In a small quadcopter this part closes the battery bay above, at both sides and in front, and carries the power board. Datum: centre plane x = 0, rotor centre y = 0, hull seam z = 0; nose toward +y.

- Hull bosses end at z = -0.9, with pilots for 2 mm screws at (±23.8, -0.3) and (±26, 29).
- Battery 31 x 72 x 18 mm, underside at z = -21.4, y = -42 to 30. It slides in from the rear and may swell to 19.8 mm. Foam fills 4.5 mm ahead of it.
- Power board underside at z = 3.5, on M2 threads at x = ±15.25, y = -3.25 and 27.25. Its battery socket overhangs to y = -38. Motor plugs hang to z = 1.5.
- Four hull ribs stand at y = 35.8, up to z = -12, and can back a wall.
- At y = -34 the neighbours leave 19.1 mm each side at seam level.
- Hard landing: the 82 g battery pushes forward at 8 g, 6.4 N.
- 0 to 40 °C; 30,000 a year.

The bay needs a roof, two sides and a front stop, and the boards need a floor, so one ABS injection moulding does both. The roof is 1.2 mm thick with its underside at z = -0.9. That leaves 20.5 mm above the rails, 0.7 mm more than a swollen battery.

Sides and front form one wall with rounded corners, 1.4 mm thick at the roof and thinning downward for draft. The front reaches z = -20.5 and stands 0.1 mm from the hull ribs. It takes a few newtons to bend that far, so the wall's root shares the 6.4 N with them. The root would hold even alone: 6.4 N at the battery's mid-height, 11.5 mm below the roof, is 74 N mm, or 7 MPa in a wall 33 mm wide and 1.4 mm thick, and ABS yields at about 40 MPa. The sides stop at z = -14.

The roof's rear edge turns up 2 mm and the sides flare by 15°, which leads the battery in. Four bosses lift the board to z = 3.5, clear of the hanging plugs. Their blind holes are 3.6 mm deep for 3 mm heat-set inserts and leave 0.8 mm of roof below. Two short ribs support the board beside the battery socket.

CAD program (CadQuery, mm):

```python
"""Battery tray. Roof, sides and front of the battery bay; it carries the boards"""

import math
import cadquery as cq

DRAFT = 0.6
PIN_DRAFT = 0.8
CREASE, CORNER, ROOT = 1.5, 0.6, 0.3  # radii: at the corners of wall and roof in plan, between wall and roof, at the roots of ribs and bosses
CLEAR_2 = 2.3
PACK = (31, 72, 18)
PACK_Y = -6
PACK_FRONT = PACK_Y + PACK[1] / 2
FOAM_FITTED = 4.5
TRAY_WALL, TRAY_HALF, TRAY_EAVES, TRAY_ROOF, TRAY_SKIRT, TRAY_APRON = 1.2, 16.5, 1.1, -0.9, -14, -20.5
TRAY_REAR, TRAY_FRONT, TRAY_LIP, TRAY_FLARE = -34, PACK_FRONT + FOAM_FITTED, (3.5, 2), (4, 15)  # lip: length, rise; flare: length, angle
SKID_SCREW = (23.8, -0.3)  # its boss also takes the tray's rear screw
TRAY_SCREWS = [SKID_SCREW, (26, 29)]
STACK_Y, STACK_PITCH = 12, 30.5  # the usual flight controller pattern
STACK = [(x * STACK_PITCH / 2, y * STACK_PITCH / 2) for x in (-1, 1) for y in (-1, 1)]
POWER_Z = 3.5
INSERT = (3, 3)


def polar(radius, angle):
    return radius * math.cos(math.radians(angle)), radius * math.sin(math.radians(angle))


SLOPE, PIN_SLOPE = (math.tan(math.radians(angle)) for angle in (DRAFT, PIN_DRAFT))


def both(points):
    """Points of the right side, and their twins on the left."""
    return [(s * p[0], *p[1:]) for p in points for s in (1, -1)]


def closed(half):
    """A whole outline from its right half."""
    return [*half, *((-x, y) for x, y in reversed(half) if x)]


def pin(d, root, tip, at=(0, 0)):
    """A boss or core pin, d across at its tip and drafted toward its root."""
    height = abs(tip - root)
    return cq.Solid.makeCone(d / 2 + PIN_SLOPE * height, d / 2, height, cq.Vector(*at, root), cq.Vector(0, 0, tip - root))


def rib(x0, x1, y0, y1, root, tip, slope=SLOPE):
    """A wall of that plan at its tip, drafted toward its root."""
    e = slope * abs(tip - root)
    sections = [
        cq.Wire.makePolygon(
            [cq.Vector(x0 - g, y0 - g, z), cq.Vector(x1 + g, y0 - g, z), cq.Vector(x1 + g, y1 + g, z), cq.Vector(x0 - g, y1 + g, z)],
            close=True,
        )
        for g, z in ((e, root), (0, tip))
    ]
    return cq.Solid.makeLoft(sections, True)


def tray_lip(low, high):
    """The roof's rear edge is turned up to lead the pack in; this is the layer of it between two levels."""
    length, rise = TRAY_LIP
    return (
        cq.Workplane("YZ", origin=(-TRAY_HALF, 0, 0))
        .polyline([(TRAY_REAR, low), (TRAY_REAR, high), (TRAY_REAR - length, high + rise), (TRAY_REAR - length, low + rise)])
        .close()
        .extrude(2 * TRAY_HALF)
    )


def tray_wall():
    """Sides and front as one wall; the sides flare at the rear, and the front reaches lower."""
    length, angle = TRAY_FLARE
    knee, (out, back) = TRAY_REAR + length, polar(length - 0.3, angle - 90)
    plans = []
    for z in (TRAY_ROOF, TRAY_APRON):
        e = SLOPE * (TRAY_ROOF - z)
        x, y, thick = TRAY_HALF - 0.05 + e, TRAY_FRONT - 0.1 + e, TRAY_WALL + 0.2 - 2 * e
        side = [(x, y), (x, knee), (x + out, knee + back + e), (x + thick + out, knee + back + e), (x + thick, knee), (x + thick, y + thick)]
        plan = cq.Wire.makePolygon([cq.Vector(px, py, z) for px, py in closed(side)], close=True)
        for level, radius in ((y, CREASE), (y + thick, CREASE + thick), (knee, length)):
            plan = plan.fillet2D(radius, [v for v in plan.Vertices() if abs(v.Y - level) < 0.01])
        plans.append(plan)
    skirt = (
        cq.Sketch()
        .polygon([
            (TRAY_REAR - 1, TRAY_SKIRT),
            (TRAY_REAR - 1, TRAY_APRON - 1),
            (TRAY_FRONT - 1.5, TRAY_APRON - 1),
            (TRAY_FRONT - 4, TRAY_SKIRT),
            (TRAY_REAR - 1, TRAY_SKIRT),
        ])
        .vertices(cq.selectors.NearestToPointSelector((TRAY_FRONT - 4, TRAY_SKIRT, 0)))
        .fillet(2)
    )
    below = cq.Workplane("YZ", origin=(-2 * TRAY_HALF, 0, 0)).placeSketch(skirt).extrude(4 * TRAY_HALF)
    return cq.Workplane(obj=cq.Solid.makeLoft(plans, True)).cut(below)


def roots(z):
    """Selects the edges at that level, but for the rim of the blank."""
    return cq.selectors.BoxSelector((-35, -45, z - 0.01), (35, 45, z + 0.01))


top, half = TRAY_ROOF + TRAY_WALL, TRAY_HALF + TRAY_WALL + TRAY_EAVES

roof = (
    cq.Workplane("XY", origin=(0, 0, -30))
    .polyline(closed([(half, TRAY_REAR), (half, TRAY_FRONT + TRAY_WALL + TRAY_EAVES)]))
    .close()
    .extrude(60)
)
for x, y in TRAY_SCREWS:
    roof = roof.union(cq.Workplane("XY", origin=(0, y, -30)).slot2D(2 * x + 6, 6).extrude(60))
roof = (
    roof.edges("|Z")
    .filter(lambda e: abs(abs(e.Center().x) - half) < 0.01 and e.Center().y > TRAY_REAR + 1)
    .fillet(CREASE)
)
roof = roof.cut(cq.Workplane("XY", origin=(0, 0, -30)).pushPoints(both(TRAY_SCREWS)).circle(CLEAR_2 / 2).extrude(60))
windows = cq.Sketch().rarray(12, 20, 2, 2).rect(8, 15).reset().vertices().fillet(2)
roof = roof.cut(cq.Workplane("XY", origin=(0, STACK_Y - 4, -30)).placeSketch(windows).extrude(60))  # closed under the battery socket's pins

tray = (
    cq.Workplane("XY", origin=(0, 0, TRAY_ROOF))
    .box(80, 100, TRAY_WALL, centered=(True, True, False))
    .union(tray_wall())
    .edges(roots(TRAY_ROOF))
    .fillet(CORNER)
)
for x, y in STACK:
    tray = tray.union(cq.Workplane(obj=pin(2 * INSERT[0] - 0.2, top, POWER_Z, (x, STACK_Y + y))))
guide = cq.Workplane(obj=rib(13.8, 15.3, -27, -24.5, top, POWER_Z))  # beside the battery socket
tray = tray.union(guide).union(guide.mirror("YZ"))
tray = tray.edges(roots(top)).fillet(ROOT)
tray = tray.intersect(roof).union(tray_lip(TRAY_ROOF, top))
for x, y in STACK:
    tray = tray.cut(cq.Workplane(obj=pin(INSERT[0] - 0.1, POWER_Z, POWER_Z - INSERT[1] - 0.6, (x, STACK_Y + y))))

result = tray
```
